Each joint of a robot has a slipping brake. One steel part, caught by a pin, stands still while the motor shaft drags round. The washer asked for here turns with the shaft and rubs on that steel.

1. Shaft: Ø15.01 mm, with one flat 7.0 mm from the axis. The washer slides along it freely but does not turn on it.
2. Rubbing partner: hardened steel, flat, bore Ø15.2, outside Ø24.
3. A wave spring, 21 × 15.3 mm, presses on the other side with up to 250 N.
4. Washer, spring (1.5 mm when loaded) and shims of 0.3 to 0.7 mm share a 3 mm gap.
5. Friction should be steady, near 0.15, and must not seize after long standing.
6. Drag at this face: up to 0.34 N m.
7. Quantity: 18,000 a year, one kind for all joints.

Bronze on hardened steel slides without seizing, so the washer is phosphor bronze. Dry, the pair would rub at about 0.35 and drag more than twice too hard, so the rubbing face gets a thin film of grease at assembly, which brings friction near 0.15. Its outside matches the spring at Ø21. With a Ø15.2 bore the face is about 165 mm², and 250 N presses it at only 1.5 MPa.

A flat in the bore, 7.1 mm from the axis, keys it to the shaft. The 0.1 mm of play lets it follow the spring. Once the play is taken up, the edge of the shaft's flat bears on the washer's, 2.1 mm from its middle, with about 0.34 / 0.0021 = 162 N, which hard bronze strip 1 mm thick can take.

That thickness also fills the gap: 1 mm of washer, 1.5 of spring and 0.5 of shim, the middle of the shim range.

The shape is flat, and 18,000 a year pays for a stamping tool.

The model, in CadQuery:

```python
"""Friction washer."""

import cadquery as cq

SHAFT_D = 15
SHAFT_SEAT = 14
FRICTION_D = 21
FRICTION_WASHER_T = 1
FRICTION_PLAY = 0.1


def flatted_round(d, flat, height):
    return (
        cq.Workplane("XY")
        .circle(d / 2)
        .extrude(height)
        .cut(cq.Workplane("XY").box(d, d, height, centered=(False, True, False)).translate((flat, 0, 0)))
    )


result = (
    cq.Workplane("XY")
    .circle(FRICTION_D / 2)
    .extrude(FRICTION_WASHER_T)
    .cut(flatted_round(SHAFT_D + 2 * FRICTION_PLAY, SHAFT_SEAT / 2 + FRICTION_PLAY, FRICTION_WASHER_T))
)
```
